Two 3 mm lamps with 3.8 mm flanges, whose round ends reach 4.2 mm in front of these, must light both eyes of a toy robot as even, broken rings, through one piece behind its dark visor. From the centre of the domed head, the visor's outer face has a radius of 19.1 mm and its inner face 17.65 mm; its ring slots, 5.4 mm outside and 3.3 mm inside diameter with 0.6 mm bridges left and right, lie 5.75 mm to each side and 7.4 mm up. A 1.5 mm peg points rearward from the visor midway between them, and its head will close 13.6 mm forward of centre. Production is 200,000 a year, for indoor use.

A bare lamp behind a slot shows as one bright point, so the plastic has to scatter the light. Milky polystyrene does that cheaply, and one moulding serves both eyes.

Its base is an oval plate, about 17.5 × 5.9 mm and 1.1 mm thick, curved to lie against the visor. From it the broken rings rise into the slots with 0.09 to 0.15 mm around them, growing with their draft, and end 0.05 mm below the visor's face, where fingers do not catch them.

Behind each ring a 5 mm socket takes a lamp in a tapered 3 mm bore. The lamp's flange seats on the socket's end, so that both lamps stand equally deep. For this the bore is sunk 0.4 mm into the plate: a floor 16.6 mm from the head's centre would stop the lamp's round end about 0.1 mm too soon. At 16.9 mm it clears the lamp by 0.2 mm and leaves 0.7 mm of plastic in front of it. A 3.6 mm pad in the middle, with a 1.6 mm hole, gives the visor's peg a flat face to be headed on. Rings and sockets point along one axis, with draft, so the mould simply opens.

The part in CadQuery (millimetres):

```python
"""Eye lens. Milky light guide: its broken rings stand in the visor's slots, and it carries the two lamps."""

import math
import cadquery as cq

WALL = 1.5  # shells
RIB = 1.1  # ribs, lugs and flanges
DRAFT = 0.7  # degrees
SEAT = 0.05  # gap on each side of a piece that lies still in another
BOSS_D = 3.6
STAKE_D = 1.5
HELMET_R, HELMET_Z = 19.1, 56  # the dome and the height of its centre
EYE_X, EYE_Z, EYE_D, EYE_RING, EYE_BRIDGE = 5.75, 63.4, 5.2, 0.85, 0.8
LENS_H, LENS_BACK_Y, LAMP_Y = 6.2, -13.6, -9.2  # the lens's stake and the lamps' flanges bear at these y
LAMP_D = 3


def tan(angle):
    return math.tan(math.radians(angle))


def at_y(y):
    """Workplane with the robot's x and z; it faces the front."""
    return cq.Workplane("XZ", origin=(0, y, 0))


def rod(root, tip, d, draft=0.0):
    """A round post or core pin, d across at its tip and thicker toward its root by the draft."""
    root = cq.Vector(*root)
    way = cq.Vector(*tip) - root
    if draft:
        solid = cq.Solid.makeCone(d / 2 + way.Length * tan(draft), d / 2, way.Length, root, way)
    else:
        solid = cq.Solid.makeCylinder(d / 2, way.Length, root, way)
    return cq.Workplane(obj=solid)


def both(size):
    return -size, size


def ball(r, z=HELMET_Z):
    return cq.Workplane(cq.Plane((0, 0, z), (0, 0, -1), (1, 0, 0))).sphere(r)


def eye_rings(y, length, grow=0.0):
    """The broken rings, drafted on every side."""
    eyes = at_y(y).pushPoints([(x, EYE_Z) for x in both(EYE_X)])
    rings = eyes.circle(EYE_D / 2 + grow).extrude(length, taper=DRAFT)
    bores = eyes.circle(EYE_D / 2 - EYE_RING - grow).extrude(length, taper=-DRAFT)
    bridges = eyes.rect(EYE_D + 1, EYE_BRIDGE - 2 * grow).extrude(length, taper=-DRAFT)
    return rings.cut(bores).cut(bridges)


inner = HELMET_R - WALL
lens = (
    at_y(-5)  # backing
    .center(0, EYE_Z)
    .slot2D(2 * EYE_X + LENS_H, LENS_H)
    .extrude(HELMET_R, taper=DRAFT)
    .intersect(ball(inner))
    .union(eye_rings(-10, 9, SEAT).intersect(ball(HELMET_R - SEAT)))
    .cut(ball(inner - RIB))
)
for x, y, d in ((-EYE_X, LAMP_Y, EYE_D - 0.2), (0, LENS_BACK_Y, BOSS_D), (EYE_X, LAMP_Y, EYE_D - 0.2)):  # lamp sockets and the stake's pad
    lens = lens.union(rod((x, -HELMET_R, EYE_Z), (x, y, EYE_Z), d, DRAFT).intersect(ball(inner - RIB / 2)))
for x in both(EYE_X):
    lens = lens.cut(rod((x, LAMP_Y, EYE_Z), (x, LAMP_Y - 6.5, EYE_Z), LAMP_D, DRAFT).intersect(ball(inner - RIB + 0.4)))  # the floor clears the lamp's round end, so that its flange seats
lens = lens.cut(rod((0, -HELMET_R, EYE_Z), (0, 0, EYE_Z), STAKE_D + 2 * SEAT))

result = lens
```
